Monitors on a hanging column may swing 60° to either side. An arm on the column's collar has to end the swing against rubber buffers on the trolley.

- Collar: mild steel, 96 mm diameter and 30 mm high. Its middle is 18 mm above the trolley's plate, and the arm is centred at that height.
- Buffers: 30 mm diameter, centred at the same height and 120 mm from the column's axis. They are placed for an arm with parallel sides 20 mm apart.
- Screw heads 8 mm high stand on the plate in the arm's path.
- Worst stop: 170 N m about the column, from a swing at 1 rad/s.
- The joint to the collar must not work loose over years of knocks.
- Quantity: 60 a year.

The stop puts 170/0.12 = 1.42 kN on the arm, 72 mm out from the collar. At the root that is 102 N m. A section 20 mm wide and 15.88 mm thick has a modulus of 15.88 × 20²/6 = 1,059 mm³, so it sees 96 MPa, well under the 235 MPa yield of mild steel.

The plate's thickness also settles the height. Centred on the collar, its underside is 10 mm above the trolley and clears the screw heads by 2 mm. The next plate, 19.05 mm, would leave 0.5 mm.

The arm reaches 138 mm from the axis, 3 mm past the buffer's outer edge, so the rubber is always struck over its full width.

Its inner end is cut to the collar's 48 mm radius. It therefore seats without filing and is welded on, which leaves no screw to loosen. The outer corners have a 3 mm radius. Laser cutting gives the whole outline at once, and zinc plating follows the welding.

CAD program (CadQuery, mm):

```python
"""Collar lug. The column's axis is at x = y = 0; z = 0 is the arm's underside, 10.06 mm above the trolley's plate."""

import cadquery as cq

COLLAR_D = 96
STRIKER = (138, 20, 15.88)

collar = cq.Workplane("XY").circle(COLLAR_D / 2).extrude(STRIKER[2])

lug = (
    cq.Workplane("XY")
    .box(*STRIKER, centered=(False, True, False))
    .edges("|Z and >X")
    .fillet(3)
    .cut(collar)
)

result = lug
```
